Two circuit boards should be mounted and tested on the bench, then go into a transport robot as one unit. Each board measures 106 × 86 mm, has M3 holes on a 96 × 76 mm pattern and needs about 8 mm of air below it. The place for the unit is a strip of the robot's floor, 119 mm wide and 201 mm long, beside the lift's gearmotor. From the strip's middle line, the floor has M4 threads 48 mm to each side, in two rows 96.5 mm apart; the front row lies 98 mm behind the strip's front end and falls between the boards. Under each board the floor has an 80 × 72 mm opening that must be closed against dirt. 200 a year.

A sheet of 2 mm aluminium 5052, 116 × 196 mm, carries both boards and covers both floor openings at once. It is laser-cut and has a single bend.

The boards sit in line, 98 mm between centres. That leaves 12 mm between them, enough for the front pair of M4 screws and a driver; the rear pair lies just behind the second board. So the tray can be fitted and removed with the boards in place.

Eight 4.2 mm holes take pressed-in standoffs, which lift the boards 8 mm off the sheet. The long edge beside the gearmotor is folded up to 14 mm. It stiffens the tray for handling and stands about 2 mm higher than the boards' upper faces, so it shields their edges. Inside the fold, the boards keep 3 mm.

The part in build123d (millimetres):

```python
"""Tray.

It is drawn about the middle of its underside, which lies on the floor at z = 0; the front is toward -y.
TRAY_X, TRAY_Y and the places of screws and boards are counted from the robot's own origin.
"""

import math
from collections import namedtuple
from functools import cache
from build123d import *

SIDES, ENDS = (1, -1), (-1, 1)
PANEL, PANEL_BEND = 2, 2  # the sheet's thickness, and the inner radius of its bend
TRAY_X, TRAY_Y, TRAY_WIDE, TRAY_LONG, TRAY_EDGE = -63, -94, 116, 196, 14
TRAY_SCREWS = [(TRAY_X + s * 48, y) for s in SIDES for y in (-98, -1.5)]
BOARD_INSET = 5
CONTROL_BOARD, CONTROL_AT = (106, 86), (TRAY_X, -147)
POWER_BOARD, POWER_AT = (106, 86), (TRAY_X, -49)
CLEAR = {3: 3.4, 4: 4.5, 5: 5.5, 6: 6.6, 8: 9.0}
UP = (0, 0, 1)


def outline(points, plane=Plane.XY):
    """A face through the corners (u, v) or (u, v, radius)."""
    ends = []
    for before, here, after in zip(points[-1:] + points[:-1], points, points[1:] + points[:1]):
        p, radius = Vector(here[:2]), here[2] if len(here) > 2 else 0
        a, b = (Vector(before[:2]) - p).normalized(), (Vector(after[:2]) - p).normalized()
        half = math.radians(a.get_angle(b)) / 2
        reach = radius / math.tan(half)
        ends.append((p + a * reach, p + (a + b).normalized() * (radius / math.sin(half) - radius) if radius else None, p + b * reach))
    edges = []
    for (start, middle, end), following in zip(ends, ends[1:] + ends[:1]):
        if middle is not None:
            edges.append(Edge.make_three_point_arc(start, middle, end))
        if (following[0] - end).length > 1e-6:
            edges.append(Edge.make_line(end, following[0]))
    face = Face(Wire(edges))
    return plane * (face if face.normal_at().Z > 0 else -face)


def folded(points, thick, radius, plane=Plane.XY):
    """The section of a bent strip: one face follows the points, the metal lies to their left."""
    ways = [(Vector(b) - Vector(a)).normalized() for a, b in zip(points, points[1:])]
    near, far = [], []
    for p, a, b in zip(points, ways[:1] + ways, ways + ways[-1:]):
        turn = a.cross(b).Z
        q = Vector(p) + Vector(0, 0, 1).cross(a + b) * (thick / (1 + a.dot(b)))
        radii = (0, 0) if abs(turn) < 1e-6 else (radius + thick, radius) if turn > 0 else (radius, radius + thick)
        near.append((*p, radii[0]))
        far.append((q.X, q.Y, radii[1]))
    return outline(near + far[::-1], plane)


def place(origin, z=UP, x=None):
    return Plane(origin, x_dir=x, z_dir=z).location


Hole = namedtuple("Hole", "at along d depth thread sink point pitch", defaults=(0, 0, False, 0))


def drill(holes):
    tools = []
    for h in holes:
        r, core = h.d / 2, (h.d - h.pitch) / 2
        side = [(h.sink / 2, 0), (r, h.sink / 2 - r)] if h.sink else [(r, 0)]
        side += [(r, h.thread), (core, h.thread), (core, h.depth), (0, h.depth + 0.6 * core)] if h.point else [(r, h.depth), (0, h.depth)]
        tools.append(place(h.at, h.along) * Solid.revolve(outline([(0, 0), *side], Plane.XZ), 360, Axis.Z))
    add(tools, mode=Mode.SUBTRACT)


def board_screws(size, at=(0, 0)):
    return [(at[0] + s * (size[0] / 2 - BOARD_INSET), at[1] + e * (size[1] / 2 - BOARD_INSET)) for s in SIDES for e in ENDS]


STANDOFF_HOLE = 4.2
STANDOFF_SPOTS = board_screws(CONTROL_BOARD, CONTROL_AT) + board_screws(POWER_BOARD, POWER_AT)


@cache
def make_tray():
    with BuildPart() as tray:
        extrude(folded([(-TRAY_WIDE / 2, 0), (TRAY_WIDE / 2, 0), (TRAY_WIDE / 2, TRAY_EDGE)], PANEL, PANEL_BEND, Plane.XZ), TRAY_LONG / 2, both=True)
        drill([Hole((x - TRAY_X, y - TRAY_Y, 0), UP, d, PANEL) for d, spots in ((CLEAR[4], TRAY_SCREWS), (STANDOFF_HOLE, STANDOFF_SPOTS)) for x, y in spots])
    return tray.part


result = make_tray()
```
